A lifting hook's safety latch has to shut by itself, in rain and mud, and this spring does it, pushing with 2 to 20 N at the latch's end, 61 mm from the pivot. Measured from the pivot, a 4 mm rivet, the hook's lug is 7 mm thick and has a flat back face 7 mm away; the latch is a channel 21.6 mm wide inside, and its web's inner face lies 8.3 mm from the pivot. Shut, these two faces stand 60° apart, and opening the latch closes that angle by 52.5°; the yearly need is 4,000.

The spring must push evenly on a channel that straddles a lug, so it is a double torsion spring: one coil on each side of the lug, joined by a bridge that lies on the lug's back face, and two legs that press on the latch 26 mm up. One stainless 1.2 mm wire makes it all, and needs no plating against the wet.

The coils have about 4.5 turns each and a mean diameter of 9 mm, which clears the 4 mm rivet as they wind up. Over both coils the spring is 21 mm wide, inside the channel's 21.6.

It is drawn as fitted. Wound with 38° of preload, the two coils give about 180 Nmm, or 3 N at the latch's end.

Fully open, the wire reaches about 1,250 MPa. That is high for this wire, so some settling is to be expected and tested.

CAD program (CadQuery, mm):

```python
"""Latch spring. Its coils lie along z, about the pivot."""

from math import asin, atan2, cos, degrees, radians, sin, sqrt
import cadquery as cq

LATCH_STOP = (33.5, 70.5)
PIVOT = (19, 12.5)
EYE_R = 7
EYE_SLOPE = 145
LATCH_T = 1.2
WEB_OUT = 9.5
STOP_X, STOP_Z = LATCH_STOP[0] - PIVOT[0], LATCH_STOP[1] - PIVOT[1]
LATCH_REACH = sqrt(STOP_X**2 + STOP_Z**2 - WEB_OUT**2)
LATCH_LEAN = degrees(atan2(STOP_X, STOP_Z) - atan2(WEB_OUT, LATCH_REACH))
WIRE = 1.2
COIL_R = 4.5
COIL_TURNS = 4
COIL_PITCH = 1.25
BRIDGE_W, BRIDGE_R, BRIDGE_AT, LEG_AT = 8.6, 1.5, 11, 26


def polar(length, angle):
    return cq.Vector(length * cos(radians(angle)), length * sin(radians(angle)), 0)


def spring_leg(tip, hand):
    """Direction of a leg that leaves the coil on a tangent and ends at tip."""
    return degrees(atan2(tip.y, tip.x) + hand * asin(COIL_R / tip.Length))


BRIDGE = polar(EYE_R + WIRE / 2, EYE_SLOPE - 90) + polar(BRIDGE_AT, EYE_SLOPE)
LEG_TIP = polar(WEB_OUT - LATCH_T - WIRE / 2, -LATCH_LEAN) + polar(LEG_AT, 90 - LATCH_LEAN)
HOOK_LEG_ANGLE, LATCH_LEG_ANGLE = spring_leg(BRIDGE, -1), spring_leg(LEG_TIP, 1)
COIL_ANGLE = 360 * COIL_TURNS + 180 + LATCH_LEG_ANGLE - HOOK_LEG_ANGLE
COIL_W = COIL_PITCH * COIL_ANGLE / 360

side = cq.Vector(0, 0, BRIDGE_W / 2)
coil_end = side + cq.Vector(0, 0, COIL_W)

hook_leg = cq.Wire.makePolygon(
    [BRIDGE, BRIDGE + side, polar(COIL_R, HOOK_LEG_ANGLE + 90) + side]
).fillet(BRIDGE_R)
coil = cq.Wire.makeHelix(COIL_PITCH, COIL_W, COIL_R, center=side).rotate(
    cq.Vector(0, 0, 0), cq.Vector(0, 0, 1), HOOK_LEG_ANGLE + 90
)
latch_leg = cq.Edge.makeLine(polar(COIL_R, LATCH_LEG_ANGLE - 90) + coil_end, LEG_TIP + coil_end)
wire = cq.Wire.assembleEdges([*hook_leg.Edges(), *coil.Edges(), latch_leg])

result = (
    cq.Workplane("XY", origin=BRIDGE.toTuple())
    .circle(WIRE / 2)
    .sweep(wire, transition="transformed")
    .mirror("XY", union=True)
)
```
